- One of a row of hinged flaps at the front of a flail housing. Growth pushes it aside; stones must not fly out past it.
- It hangs from an M10 rod, 10 mm in diameter. Hangers 4 mm thick carry the rod at 111.25 mm centres, with one flap in each bay. They end 12 mm below the rod.
- At work the head is lowered onto its skids and tips 6.5° forward. The ground line, where the skids run, is then 189 mm below the rod; with the head level it is 220 mm. The flap should leave 40 to 80 mm free above it.
- A fixed tube behind stops the flap at 30° inward, 105 mm down from the rod. Forward it must swing up past the horizontal.
- It must fall back by its own weight.
- Growth pushes with up to 75 N at the lower edge.
- Wet, dirty and struck by stones. 2,400 a year.

The simplest hinge here is the flap itself. I laser-cut a strip of 2 mm DC01, soft enough to curl well, and roll its top edge three quarters round to an 11 mm eye. That gives 0.5 mm of play all round the rod, so dirt and coating don't hold the flap open.

The bay is 107.25 mm wide between hangers. Beside them the flap is 106.25 mm, with 0.5 mm free at each side. Below the hangers, though, flaps of that width would stand 5 mm apart, and small stones could fly out there. So seven of the eight are 3 mm wider on the right, seen from behind, from 25 mm below the rod down, which leaves 2 mm. Starting that low, the wider part clears the hangers by 2 mm when the flap swings right up. The eighth has the housing's wall on that side and keeps its width; the program draws it with BY_WALL set to True.

Between the hangers' ends and the wider part, the gap is still 5 mm wide for 13 mm, and small stones can get through. I ask the hangers' designer to make them 10 mm longer, which closes all but 3 mm of that height.

The flap hangs 140 mm down. That leaves 49 mm above the ground line at work and 80 mm with the head level. At 160 mm it would leave only 29 mm at work, 11 mm too little.

When growth pushes it onto the stop, the last 35 mm stands free. There 75 N makes 2.6 Nm, and the smallest section, the eighth flap's 71 mm³, sees 37 MPa. A stump that catches one flap alone will bend it, and a new one slides onto the rod. At about 0.3 kg it falls shut by itself. How it stands up to stones has to be tested.

The part in CadQuery (millimetres):

```python
"""Flap. Its top edge is curled round the rod."""

import math
import cadquery as cq

HEAD_X = 448
HEAD_T = 5
HEAD_IN = HEAD_X - HEAD_T
FLAPS = 8
FLAP_DROP = 140
HANGER_T = 4
FLAP_PITCH = (2 * HEAD_IN + HANGER_T) / FLAPS

FLAP_T, FLAP_EYE = 2, 5.5
WIDER, WIDE_FROM = 3, 25  # narrows the gap to the next flap; starts low enough to swing clear of the hangers
BY_WALL = False  # True for the eighth flap, which has the housing's wall on its right

half = (FLAP_PITCH - HANGER_T) / 2 - 0.5
outer = FLAP_EYE + FLAP_T
diagonal = math.sqrt(0.5)

part = (
    cq.Workplane("YZ")
    .moveTo(outer, -FLAP_DROP)
    .lineTo(outer, 0)
    .threePointArc((-outer * diagonal, outer * diagonal), (0, -outer))
    .lineTo(0, -FLAP_EYE)
    .threePointArc((-FLAP_EYE * diagonal, FLAP_EYE * diagonal), (FLAP_EYE, 0))
    .lineTo(FLAP_EYE, -FLAP_DROP)
    .close()
    .extrude(half, both=True)
)
if not BY_WALL:
    part = part.union(
        cq.Workplane("YZ", origin=(half, 0, 0))
        .moveTo(FLAP_EYE, -FLAP_DROP)
        .rect(FLAP_T, FLAP_DROP - WIDE_FROM, centered=False)
        .extrude(WIDER)
    )

result = part
```
